This panel closes the back of a blasting cabinet and carries its mist box. x runs from the middle, z from the floor. The body's rough opening spans x ±444, z 6 to 1,794; keep 3 mm clear at sides and top. Pump well and overflow nut stand through the panel within x ±231, z 174 to 659. The mist box has a 300 × 180 vent with corners of radius 20 at z 1,500 and M8 bolts at x ±240, z 1,330 and 1,630; its bracket has M8 at x −255, z 930 and 1,110. Together with the electrical box, which hangs on the mist box's left side (−x), they weigh about 30 kg, centred 190 mm behind. Through it pass G1/2 air (−405, 1,734) and water (−385, 930), an M20 gland (−346, 1,734), an M12 fitting (−319, 1,620) and hose grommets, hole 42, at (−104, 702) and (−220, 702). The dry control room's floor, z 1,670, drains through it. Spray hits the inside. 200 a year.

Every feature here is an opening in a flat sheet, so it needs no shaped mould. I lay glass mat and epoxy 6 mm thick on a plate and cut the outline and all holes on the router. Moving a fitting then changes only the cutting path.

The panel is 882 wide and 1,785 high. It stands on the body's foot at z 6 and leaves the 3 mm joint at the sides and top, which takes up the rough laminate.

The lower opening is 520 wide, from z 60 to 661. It clears the overflow nut by 29 mm, so the well and the overflow need no joint with this panel.

The mist box pulls on its upper bolts: 30 kg × 9.81 × 190 mm / 300 mm = 186 N. The electrical box hangs on the left, so the left bolt takes most of this, and I allow for all 186 N on it. Their holes are 9 mm.

A 10 mm drain hole at x 400 has its lowest point level with the control room's floor, so condensate runs out there. The floor is level, so a film a few millimetres deep can stay.

CAD program (CadQuery, mm):

```python
"""Back wall, drawn lying flat: x from the cabinet's middle, y the height over the floor (the brief's z), z from the outer face inward."""

import math

import cadquery as cq

WIDTH = 900
HEIGHT = 1800
WALL = 6  # laminate of the body and of this panel
BOND_GAP = 3  # between the body's rough inside and this panel, filled with resin paste
CEILING_Z = 1664  # underside of the chamber's ceiling
LOFT_Z = CEILING_Z + WALL  # floor of the dry room over it
ARCH_W, ARCH_LOW = 520, 60  # opening of the back wall round the pump well
LOFT_DRAIN_X, LOFT_DRAIN_D = 400, 10  # lets condensate out of the room over the ceiling
CONTROL_Z = 1734
WASH_IN_X, WASH_IN_Z = -319, 1620  # the window wash's tube rises outside the back wall and enters the chamber here
DECK_Z = 660
CASING_TURN = 210
OUTLET_X = 94
OUTLET_Y = -45
DELIVERY_Z = 702
MIST_W = 600
MIST_BOLT_X, MIST_BOLT_Z = 240, (1330, 1630)
MIST_DRAIN_X = -220
VENT_W, VENT_H, VENT_Z = 300, 180, 1500
VENT_R = 20
GROMMET_HOLE = 42
AIR_X, WATER_X, WATER_Z = -405, -385, 930  # supplies in the back wall
BRACKET_Z = 800
BRACKET_BOLT_AT = 45
BRACKET_BOLT_Z = (130, 310)
CONTROL_GLAND_X = -346  # in the back wall
CLEAR = {4: 4.5, 5: 5.5, 6: 6.6, 8: 9, 10: 11}
DELIVERY_X = OUTLET_X * math.cos(math.radians(CASING_TURN)) - OUTLET_Y * math.sin(math.radians(CASING_TURN))
MIST_BOLTS = [(side * MIST_BOLT_X, z) for z in MIST_BOLT_Z for side in (-1, 1)]
BRACKET_BOLTS = [(BRACKET_BOLT_AT - MIST_W / 2, BRACKET_Z + z) for z in BRACKET_BOLT_Z]


def back_outline(gap):
    """The opening in the shell's back, less that gap at the sides and the top."""
    return (
        cq.Workplane("XY")
        .moveTo(0, WALL)
        .rect(WIDTH - 2 * (WALL + gap), HEIGHT - 2 * WALL - gap, centered=(True, False))
    )


def rounded_opening(width, height, radius, z):
    """Cutter for an opening with rounded corners, centred at that height."""
    return (
        cq.Workplane("XY")
        .moveTo(0, z)
        .rect(width, height)
        .extrude(WALL)
        .edges("|Z")
        .fillet(radius)
    )


wall = (
    back_outline(BOND_GAP)
    .extrude(WALL)
    .cut(rounded_opening(ARCH_W, DECK_Z + 1 - ARCH_LOW, 30, (ARCH_LOW + DECK_Z + 1) / 2))
    .cut(rounded_opening(VENT_W, VENT_H, VENT_R, VENT_Z))
)

for diameter, points in (
    (CLEAR[8], MIST_BOLTS + BRACKET_BOLTS),
    (21.5, [(AIR_X, CONTROL_Z), (WATER_X, WATER_Z)]),
    (20.5, [(CONTROL_GLAND_X, CONTROL_Z)]),
    (12.5, [(WASH_IN_X, WASH_IN_Z)]),
    (GROMMET_HOLE, [(DELIVERY_X, DELIVERY_Z), (MIST_DRAIN_X, DELIVERY_Z)]),
    (LOFT_DRAIN_D, [(LOFT_DRAIN_X, LOFT_Z + LOFT_DRAIN_D / 2)]),
):
    wall = wall.cut(cq.Workplane("XY").pushPoints(points).circle(diameter / 2).extrude(WALL))

result = wall
```
